The last gear of a robot's forearm roll axis sits on a hollow spindle 60 mm thick, with a 10 mm wide key that stands 3 mm proud. It meshes with a spur pinion of module 1.5 and 28 teeth at 75 mm centres. A lock nut presses it against a bearing's inner ring, 22 mm from the nut's face; the bearing's outer ring stands still. The room is 120 mm across and holds grease. The spindle takes 90 N m rated and 200 N m at peak, in both directions and without play. Fitters must be able to draw the gear off from the nut's side. 20 a year.

Centres of 75 mm with a 28-tooth pinion call for 72 teeth, 111 mm over the tips. The face is 18 mm wide. At peak the tooth force is 200 / 0.054 = 3.7 kN, which bends the tooth root to about 315 MPa. That asks for a case-hardened tooth, so I take 16MnCr5, hobbed, hardened and lapped.

A hub 70 mm across and 4 mm long makes up the 22 mm. It touches only the inner ring and keeps the toothed disc off the outer one.

Reversing torque would work a loose fit, so the bore is 0.04 mm tight. Warmed by 130 °C it grows about 0.09 mm and slides on over the key.

Two M8 threads on 84 mm take a puller. They are plugged during hardening, so that they stay soft enough for its rods.

The model, in CadQuery:

```python
"""J4 gear."""

import math
import cadquery as cq

MODULE, TEETH, WIDTH, BORE, THIN, TIGHT = 1.5, 72, 18, 60, 0.005, 0.04
HUB = (70, 4)
KEY = (10, 3)
PULLER_PCD, PULLER_M = 84, 8


def gear_blank():
    """The turned blank, hub and chamfered bore included."""
    tip, bore = MODULE * (TEETH / 2 + 1), (BORE - TIGHT) / 2
    hub, top = HUB[0] / 2, WIDTH + HUB[1]
    profile = [(bore + 0.4, 0), (tip, 0), (tip, WIDTH), (hub, WIDTH), (hub, top), (bore + 0.4, top), (bore, top - 0.4), (bore, 0.4)]
    return cq.Workplane("XZ").polyline(profile).close().revolve(360, (0, 0, 0), (0, 1, 0))


def involute(base, r):
    angle = math.acos(min(base / r, 1))
    return math.tan(angle) - angle


def toothed():
    """A turned blank with 20 degree involute teeth, one of them along +x."""
    pitch = MODULE * TEETH / 2
    base, root, tip = pitch * math.cos(math.radians(20)), pitch - 1.25 * MODULE, pitch + 1.2 * MODULE

    def flank(r, side):
        half = (MODULE * math.pi / 2 + THIN) / (2 * pitch) - involute(base, pitch) + involute(base, r)
        return r * math.cos(half), side * r * math.sin(half)

    radii = [root + (tip - root) * share for share in (0, 0.1, 0.3, 0.6, 1)]
    gap = (
        cq.Workplane("XY")
        .spline([flank(r, -1) for r in radii])
        .lineTo(*flank(tip, 1))
        .spline([flank(r, 1) for r in reversed(radii)][1:], includeCurrent=True)
        .close()
        .extrude(WIDTH)
        .val()
    )
    gaps = (
        cq.Workplane("XY")
        .polarArray(0, 180 / TEETH, 360, TEETH)
        .eachpoint(lambda loc: gap.moved(loc))
    )
    return gear_blank().cut(gaps)


# The keyway, along +x
width, proud = KEY
keyway = cq.Workplane("XY").box(BORE / 2 + proud + 0.2, width, WIDTH + HUB[1], centered=(False, True, False))

# Puller holes, tapped through
pullers = (
    cq.Workplane("XY")
    .pushPoints([(0, PULLER_PCD / 2), (0, -PULLER_PCD / 2)])
    .circle(PULLER_M / 2)
    .extrude(WIDTH)
)

result = toothed().cut(keyway).cut(pullers)
```
